So that a flyer can tell the front of a toy quadcopter from the back, a lamp shines out through the wall of each front rotor pod. This piece covers the lamp and spreads its light. Datum: rotor axis, x outward, z from the pod's underside, mm.
- Notch in the pod's wall: ±60° about x, z 12.7 to 17.7, open at the top, lower corners rounded 0.8.
- Pod wall beside the notch: outer radius 13.7, inner radius 12.6.
- Cap above: its rim rests at z 17.7, radius 12.7 to 13.7. Its spigots at ±40° reach down to z 16.2 inside radius 12.6.
- Lamp: ∅3, at x 9, z 12.5 to 16.7.
- It must go in from above and stay in without screws or cement.
- 200,000 a year, one-pull moulds.

Light has to come through over 120° of wall, so I mould a curved strip in milky PC, nearly 2 mm thick. It won't glow evenly: the lamp is 3.5 mm from the strip's middle but 11 mm from its ends, which get less than a tenth as much direct light ((3.5/11)² = 0.10, and it strikes them aslant). To tell front from back, that is enough. It fills the notch with 0.06 mm of play and stands 0.8 mm proud of the pod, so that it also shows from the side.

The cap's rim overlaps its top edge by 1 mm and keeps it from lifting. Against falling outward it has two ears, from 52° to 66° on each side, which lie behind the pod's wall with about 0.1 mm of play at most. The strip simply drops in, and the cap locks it.

Above z 16.1 the inner face steps back to radius 12.7 and the ears end, which leaves room for the cap's two spigots. The outer face leans by 0.6° for draft, and the ears draw in the same direction, so the mould needs no slide.

CAD program (FreeCAD, mm):

```python
"""Pod strip. Milky light cover; its ears lie behind the pod's wall."""

import FreeCAD as App
import Part
from FreeCAD import Vector
from math import cos, radians, sin, tan

SIDES = (1, -1)
THIN = 1.0
DRAFT, RIB_DRAFT = 1.0, 0.6
POD_H = 17.7
STRIP_ANGLE, STRIP_H, STRIP_PROUD, STRIP_CORNER = 60, 5, 0.8, 0.8
CAP_D = 27.4


def polar(r, angle):
    return r * cos(radians(angle)), r * sin(radians(angle))


def lean(high, draft=RIB_DRAFT):
    return high * tan(radians(draft))


def inset(points, by):
    """The polygon with every edge moved inward."""
    pairs = list(zip(points, points[1:] + points[:1]))
    turn = 1 if sum(a[0] * b[1] - b[0] * a[1] for a, b in pairs) > 0 else -1
    normals = [Vector(a[1] - b[1], b[0] - a[0], 0).normalize() * turn for a, b in pairs]
    moves = [(m + n) * (by / (1 + m.dot(n))) for m, n in zip(normals[-1:] + normals, normals)]
    return [(x + m.x, y + m.y) for (x, y), m in zip(points, moves)]


def turned(profile, first, last):
    """A profile (r, z) revolved about the z axis from one angle to another."""
    points = [Vector(*polar(r, first), z) for r, z in profile]
    face = Part.Face(Part.makePolygon(points + points[:1]))
    return face.revolve(Vector(0, 0, 0), Vector(0, 0, 1), last - first)


def fan(r, first, last):
    """A polygon that covers a sector."""
    return [(0, 0), *(polar(r, first + (last - first) * k / 4) for k in range(5))]


def strip_notch(less=0):
    wires = []
    for z in (POD_H, POD_H - STRIP_H):
        outline = inset(fan(18, -STRIP_ANGLE, STRIP_ANGLE), less + lean(POD_H - z, DRAFT))
        points = [Vector(x, y, z) for x, y in outline]
        wires.append(Part.makePolygon(points + points[:1]))
    notch = Part.makeLoft(wires, True, True)
    # the two long edges at the bottom
    ends = [e for e in notch.Edges if abs(e.CenterOfMass.z - (POD_H - STRIP_H)) < 0.01 and e.Length > 12]
    return notch.makeFillet(STRIP_CORNER, ends)


inner, outer, low = CAP_D / 2 - THIN, CAP_D / 2 + STRIP_PROUD, POD_H - STRIP_H
part = turned([(inner - 0.25, POD_H - 1.6), (inner, POD_H - 1.6), (inner, POD_H), (outer, POD_H), (outer - lean(STRIP_H), low), (inner - 0.2, low)], -90, 90)
part = part.common(strip_notch(0.06))
ears = []
for side in SIDES:
    first, last = sorted((side * (STRIP_ANGLE - 8), side * (STRIP_ANGLE + 6)))
    ears.append(turned([(inner - 1.2, POD_H - 1.6), (inner - 0.14, POD_H - 1.6), (inner - 0.14, low + 0.9), (inner - 1.2, low + 0.9)], first, last))

result = part.multiFuse(ears).removeSplitter()
Part.show(result)
```
